A home charger has a fixed lead that should not lie on the garage floor. This bracket, mounted on the wall below the parked plug, carries the coiled lead.

- Lead: 20 mm across, 5 m long, hung in three turns. The turns should stay side by side, and each should lift off upward with one hand.
- Weight: 29 N for the whole lead; allow 40 N.
- Tugging: someone may pull a hanging turn down with 100 N. Design for 140 N on any one turn, the outermost included.
- Wall: flat masonry. The fitter works from the front with a screwdriver.
- Room: no more than 140 mm off the wall, since garages are narrow.
- Outdoors in sun and rain, up to 50 °C.
- Yearly need: 20,000.

Three turns get three U-shaped seats, one in front of the other. Each has a 10 mm radius to match the lead and is 30 mm long. The walls between are 3.5 mm thick and rise 3.5 mm above the lead, which keeps the turns apart yet lets each lift out. In all it stands 74 mm off the wall.

The innermost turn sets the height of the upper screw. On its way out the lead, 20 mm across, passes between the top of the first wall and the screw's pan head, which is 9 mm across and 4 mm high. With the screw 24 mm above the seats' centres that gap would be only about 18 mm; at 32 mm it is over 21 mm, and the turn lifts out freely.

The outermost seat is 60.5 mm from the wall. A gusset 2.8 mm thick under the seats deepens the arm toward the wall, where the bending is greatest.

The back plate is 102 mm high. With 140 N on the outer seat it tips about its lower edge, and the upper screw, 92 mm higher, holds 140 × 60.5 / 92 = 92 N. That screw sits above the seats and the other below the gusset, so a driver reaches both straight from the front.

Glass-filled nylon is stiff enough for the arm, and injection moulding makes it in one piece.

The part in build123d (millimetres):

```python
"""Cable hanger."""

from math import radians, tan
from build123d import *

CABLE = 20
WALL_HOLE = 5.5
HANGER_W = 30
HANGER_WALL = 3.5
HANGER_SEATS, HANGER_SCREWS = [HANGER_WALL + CABLE / 2 + k * (CABLE + HANGER_WALL) for k in range(3)], [(0, 32), (0, -50)]  # the inner turn lifts out past the upper screw's head
CUT = Mode.SUBTRACT
ON = (Align.CENTER, Align.CENTER, Align.MIN)


def pegs(spots, d, tip, root, mode=Mode.ADD, draft=0.6, on=Plane.XY):
    """Drafted bosses or cored holes: d across at the tip, wider toward the root."""
    radii = (d / 2 + abs(tip - root) * tan(radians(draft)), d / 2)
    with Locations(*[on.location * Pos(x, y, min(tip, root)) for x, y in spots]):
        Cone(*(radii if root < tip else radii[::-1]), abs(tip - root), align=ON, mode=mode)


def drafted(face, amount, angle, mode=Mode.ADD):
    """Extrudes a face, its sides leaning in by angle."""
    base = Plane(face.center(), z_dir=face.normal_at() * amount)
    prism = Solid.extrude(face, face.normal_at() * amount)
    add(prism.draft([f for f in prism.faces() if abs(f.normal_at().dot(base.z_dir)) < 0.5], base, angle), mode=mode)


reach = CABLE / 2 + HANGER_WALL
with BuildPart() as hanger:
    with BuildSketch(Plane.YZ, mode=Mode.PRIVATE) as comb:
        with Locations((-9, HANGER_WALL / 2)):
            Rectangle(102, HANGER_WALL)
        with Locations([(0, z) for z in HANGER_SEATS]):
            Circle(reach)
            Rectangle(reach, 2 * reach, align=(Align.MIN, Align.CENTER))
            Circle(CABLE / 2, mode=CUT)
            Rectangle(reach, CABLE, align=(Align.MIN, Align.CENTER), mode=CUT)
    for s in (-1, 1):
        drafted(comb.sketch.face(), s * HANGER_W / 2, 0.6)
    with BuildSketch(Plane.YZ):
        Polygon((-42, 2), (-5, 2), (-5, HANGER_SEATS[-1]), (1 - reach, HANGER_SEATS[-1]), align=None)
        with Locations([(0, z) for z in HANGER_SEATS]):
            Circle(CABLE / 2 + 1, mode=CUT)
    extrude(amount=1.4, both=True)
    pegs(HANGER_SCREWS, WALL_HOLE, HANGER_WALL + 0.5, 0, CUT)

result = hanger.part
```
